Between the two posts of a trolley's handle sits a box with the controls and a radio receiver. The posts are 30 square with corners of radius 3, and their facing sides are 350 apart; the box is welded between them and should be flush with them, front and back, once a 1.2 mm flat lid closes its rear. There is room for 155 in height.

From the middle of the front face's lower edge: the receiver board, 120 x 70, looks forward, centred 56 up, and steel would blind it. On the top face, 14.5 behind the front, go a mode rocker (16 mm round) at x -127, a stop button (16 mm round) at x 98 and a power rocker (19 x 13) at x 142. The lid has to come off for repairs. People lean on the box. 400 a year.

I fold the box as a channel from 1.2 mm steel: front, top and bottom, with a lip turned in at the rear of the top and of the bottom. The posts close its ends, so it needs no end walls. It is 28.8 deep, which makes 30 with the lid, and 149 high.

The lips are 16 wide. They stiffen the long edges against leaning and carry six M4 clinch nuts, so the lid comes off without loose nuts inside.

The front has an opening of 128 x 73 with corners of radius 8, slightly larger than the board, so no steel stands before it. It will need a window that radio passes through. The switch holes in the top are 0.4 oversize for powder coat.

Along most of its height the front panel stops 2 mm short of the line of the posts' facing sides. It reaches that line only near its lower and upper ends, where the short welds go. Even there it doesn't touch the posts, since a flush panel lies before their rounded corners: each weld has to fill a groove 0.6 wide at the panel's back and 3 at its face.

The model, in FreeCAD:

```python
"""Control box."""

import FreeCAD as App
import Part
from FreeCAD import Vector

SIDES = (-1, 1)
PANEL_PLAY = 0.4  # of a cut-out round its fitting: the laser's scatter and the powder coat
CLINCH = {3: (4.2, 6.3, 1.5), 4: (5.4, 7.9, 2), 5: (6.4, 8.7, 2), 6: (8.7, 11, 4)}  # hole, body, height
TUBE = 30
POST_X, POST_Y = 190, 21  # centre lines of the posts, measured on the trolley, as are BOX_Y and SWITCH_Y
SPAN = 2 * POST_X - TUBE
THIN = 1.2  # sheet of the box and of its lid
BOX_H = 149
BOX_Y = POST_Y - TUBE / 2
BOX_DEPTH, BOX_LIP = TUBE - THIN, 16
BOX_GAP, BOX_WELD = 2, (5, 25)  # the gap beside the panel, and the welded ends below and above it
BOX_SCREWS = [(x, z) for x in (-163, 0, 163) for z in (9, BOX_H - 9)]
WINDOW, WINDOW_R, WINDOW_H = (128, 73), 8, 56
SWITCH_Y, STOP_X, POWER_X, MODE_X = 20.5, 98, 142, -127
PANEL_HOLE = 16
POWER_HOLE = (19, 13)


def rounded_box(length, width, height, corner, axis, radius):
    """A box from this corner, with its four edges along the axis rounded."""
    block = Part.makeBox(length, width, height, corner)
    edges = [e for e in block.Edges if e.tangentAt(e.FirstParameter).cross(axis).Length < 1e-6]
    return block.makeFillet(radius, edges)


X, Y = Vector(1, 0, 0), Vector(0, 1, 0)
through = 3 * THIN  # length of the cutters, which stand out by THIN on both sides of the sheet

# Folded sheet, with an inside radius of THIN, open at the back between the lips
box = rounded_box(SPAN, BOX_DEPTH, BOX_H, Vector(-SPAN / 2, 0, 0), X, 2 * THIN)
inside = rounded_box(SPAN + 2, BOX_DEPTH - 2 * THIN, BOX_H - 2 * THIN, Vector(-SPAN / 2 - 1, THIN, THIN), X, THIN)
opening = Part.makeBox(SPAN + 2, through, BOX_H - 2 * BOX_LIP, Vector(-SPAN / 2 - 1, BOX_DEPTH - 2 * THIN, BOX_LIP))
box = box.cut(inside).cut(opening)

# Front: window and the gaps at the sides
cuts = [rounded_box(WINDOW[0], through, WINDOW[1], Vector(-WINDOW[0] / 2, -THIN, WINDOW_H - WINDOW[1] / 2), Y, WINDOW_R)]
for s in SIDES:
    cuts.append(Part.makeBox(2 * BOX_GAP, through, BOX_H - sum(BOX_WELD),
                             Vector(s * SPAN / 2 - BOX_GAP, -THIN, BOX_WELD[0])))

# Top: switches and power inlet
for x in (MODE_X, STOP_X):
    cuts.append(Part.makeCylinder((PANEL_HOLE + PANEL_PLAY) / 2, through,
                                  Vector(x, SWITCH_Y - BOX_Y, BOX_H - 2 * THIN)))
power_x, power_y = [size + PANEL_PLAY for size in POWER_HOLE]
cuts.append(Part.makeBox(power_x, power_y, through,
                         Vector(POWER_X - power_x / 2, SWITCH_Y - BOX_Y - power_y / 2, BOX_H - 2 * THIN)))

# Lips: holes for the clinch nuts
for x, z in BOX_SCREWS:
    cuts.append(Part.makeCylinder(CLINCH[4][0] / 2, through, Vector(x, BOX_DEPTH - 2 * THIN, z), Y))

result = box.cut(cuts).removeSplitter()
Part.show(result)
```
